- Two safety sensors look backward from the tail recess of a cleaning robot; this part holds both on the right side.
- Datum: floor under the rear axle; x rearward, y to the right, z up.
- It is carried by the recess's steel side wall, whose inner face is at y = 222 and which ends at x = 340.
- Drop sensor: hangs with its top at z = 218, centred on x = 312, y = 174. Two M4 screws enter from above at (301.8, 167.6) and (322.2, 180.4).
- Ultrasonic sensor: faces rearward from x = 338 at y = 177, z = 244. It has an M14 stem, a bezel 54 wide and 28 high, and a 21 mm ring nut behind.
- A hose swings inboard of y = 145.
- The sensors weigh 100 g together; their aim must not drift. Splashes of dirty water.
- 200 needed a year.

Both sensors need a flat seat, one level and one upright, so a single fold does the job. The part is 3 mm S235 sheet, laser cut and bent once. Its shelf is 50 mm long with its underside at z = 218, and its lip rises to z = 262 with its rear face at x = 338.

The load is tiny; the thickness is for a stiff aim and an easy weld. The bracket runs from y = 150 to 222. Its outer edge meets the recess wall and is welded there, and its inner edge ends level with the sensor's bezel, 5 mm clear of the hose's space.

The drop sensor's two 4.5 mm holes lie on a slant, which sets the direction of its beam without a wedge. The lip has one 14.5 mm hole for the stem. Tumbling takes the edges off, and the piece is powder coated with the frame.

The model, in CadQuery:

```python
"""Right sensor bracket. Welded to a wing of the recess, clear of the hose's swing: a drop sensor hangs under it, and its lip carries a sonar."""

import cadquery as cq

CLIFF_SCREWS = [(-12, 0), (12, 0)]
SHEET = 3
RECESS_HALF = 225
REAR_CLIFF, REAR_SHELF_Z, REAR_SONAR = (312, 174, 148), 218, (338, 177, 244)  # the drop sensor's beam meets the floor 790 behind the rear axle, 90 outside the tyres

(x, _, z), inner = REAR_SONAR, 150
cliff_x, cliff_y, splay = REAR_CLIFF
bend = 2 * SHEET  # outside radius of the fold

bracket = (
    cq.Workplane("XZ", origin=(0, inner, 0))
    .moveTo(x - 50, REAR_SHELF_Z)
    .lineTo(x - bend, REAR_SHELF_Z)
    .tangentArcPoint((x, REAR_SHELF_Z + bend), relative=False)
    .lineTo(x, z + 18)
    .lineTo(x - SHEET, z + 18)
    .lineTo(x - SHEET, REAR_SHELF_Z + bend)
    .tangentArcPoint((x - bend, REAR_SHELF_Z + SHEET), relative=False)
    .lineTo(x - 50, REAR_SHELF_Z + SHEET)
    .close()
    .extrude(inner - RECESS_HALF + SHEET)
)

cliff_holes = (
    cq.Workplane("XY", origin=(cliff_x, cliff_y, REAR_SHELF_Z))
    .transformed(rotate=(0, 0, -splay))
    .pushPoints(CLIFF_SCREWS)
    .circle(4.5 / 2)
    .extrude(SHEET)
)
sonar_hole = cq.Workplane("YZ", origin=REAR_SONAR).circle(14.5 / 2).extrude(-SHEET)

result = bracket.cut(cliff_holes).cut(sonar_hole)
```
